Three rollers orbit a spindle in the gearbox of a prosthetic hand, on 2 mm axles 4.7 mm from its axis, and this piece carries the axles and turns the orbit into a push on a lock coil, with up to 0.36 N m. The housing gives it a pocket 16.4 mm across and 1.8 mm deep, which ends at a 15 mm bore; counted from the start of that bore, the coil's two tangs of 0.8 mm wire stand 0.6 and 5.4 mm in, 60° to either side of a centre line, and reach inward to a radius of 4.3 mm. The tangs must be pushed toward each other after 4° of free motion, past a 6 mm rotor hub that ends in a 2.46 mm pilot and inside a coil of 13.4 mm, with an end wall at 6.6 mm. Yearly need: 1,200.

The rollers ask for a flat disc and the tangs for something that reaches past both of them. I turn a flange with a ring standing on it from tempered 42CrMo4, then mill the ring down to two dogs.

The flange is 15.6 mm across and 1.7 mm thick. It runs free in its pocket but can't enter the 15 mm bore. Three reamed holes take the axles, and a 2.5 mm hole centres the rotor's pilot.

The dogs lie between radii of 3.4 and 5.9 mm, clear of hub and coil. They are 6.45 mm long and so reach 0.5 mm past the far tang. There the push is about 70 N, 5.5 mm up a dog some 3 mm wide and 2.5 mm thick, or roughly 100 MPa at its root. The pushing faces are flat and parallel to the wire, so that they bear along it instead of on an edge.

The part in FreeCAD (millimetres):

```python
"""Lock driver. Two dogs, whose faces lie flat on the spring's tangs and pull the coil off its bore.

Z runs into the housing, whose 15 mm bore starts at z = -8.3; the centre line between the tangs is +X.
"""

import math
import FreeCAD as App
import Part
from FreeCAD import Vector


def cos(degrees):
    return math.cos(math.radians(degrees))


def sin(degrees):
    return math.sin(math.radians(degrees))


def polar(radius, degrees):
    return Vector(radius * cos(degrees), radius * sin(degrees), 0)


SPINDLE_D, ROLLER_D = 1.5, 7.9
ROLLER_ORBIT = (SPINDLE_D + ROLLER_D) / 2
ORIGIN = Vector(0, 0, 0)
LOCK_D = 15
DRIVER_X = (-10.1, -8.4)
LOCK_BEARING_X = -1.7
AXLE_D = 2
DOG_R = (3.4, 5.9)
DOG_END = 108
DOG_TOP = LOCK_BEARING_X - 0.25
LOST_MOTION = 4
PILOT_D = 2.5
EDGE = 0.1
LOCK_WIRE = 0.8
TANG_ANGLE = 60


def wedge(radius, start, end):
    """A pie slice between two angles."""
    a, b = polar(radius, start), polar(radius, end)
    return Part.Face(Part.Wire([
        Part.LineSegment(ORIGIN, a).toShape(),
        Part.Arc(a, polar(radius, (start + end) / 2), b).toShape(),
        Part.LineSegment(b, ORIGIN).toShape(),
    ]))


def half_section():
    """The face in the XZ plane that is revolved to give a turned piece."""
    bottom, top = DRIVER_X
    outer, pilot = (LOCK_D + 0.6) / 2, PILOT_D / 2
    corners = [
        (outer - EDGE, bottom), (outer, bottom + EDGE),
        (outer, top - EDGE), (outer - EDGE, top),
        (DOG_R[1], top),
        (DOG_R[1], DOG_TOP - EDGE), (DOG_R[1] - EDGE, DOG_TOP),
        (DOG_R[0] + EDGE, DOG_TOP), (DOG_R[0], DOG_TOP - EDGE),
        (DOG_R[0], top),
        (pilot + EDGE, top), (pilot, top - EDGE),
        (pilot, bottom + EDGE), (pilot + EDGE, bottom),
    ]
    points = [Vector(r, 0, z) for r, z in corners]
    return Part.Face(Part.makePolygon(points + points[:1]))


def layer(sketch, span):
    """Extrudes a sketch between two heights."""
    return sketch.translated(Vector(0, 0, min(span))).extrude(Vector(0, 0, abs(span[1] - span[0])))


def holes(places, d, span):
    """Round holes along Z from the first height to the second."""
    return [Part.makeCylinder(d / 2, span[1] - span[0], place + Vector(0, 0, span[0])) for place in places]


def thirds(radius):
    return [polar(radius, a) for a in (0, 120, 240)]


face = TANG_ANGLE + LOST_MOTION
driver = half_section().revolve(ORIGIN, Vector(0, 0, 1), 360)
for gap in (wedge(10, -face, face).translated(Vector(-LOCK_WIRE / 2 / sin(face), 0, 0)), wedge(10, DOG_END, 360 - DOG_END)):
    driver = driver.cut(layer(gap, (DRIVER_X[1], DOG_TOP)))
driver = driver.removeSplitter()
for hole in holes(thirds(ROLLER_ORBIT), AXLE_D, DRIVER_X):
    driver = driver.cut(hole)

result = driver.removeSplitter()
Part.show(result)
```
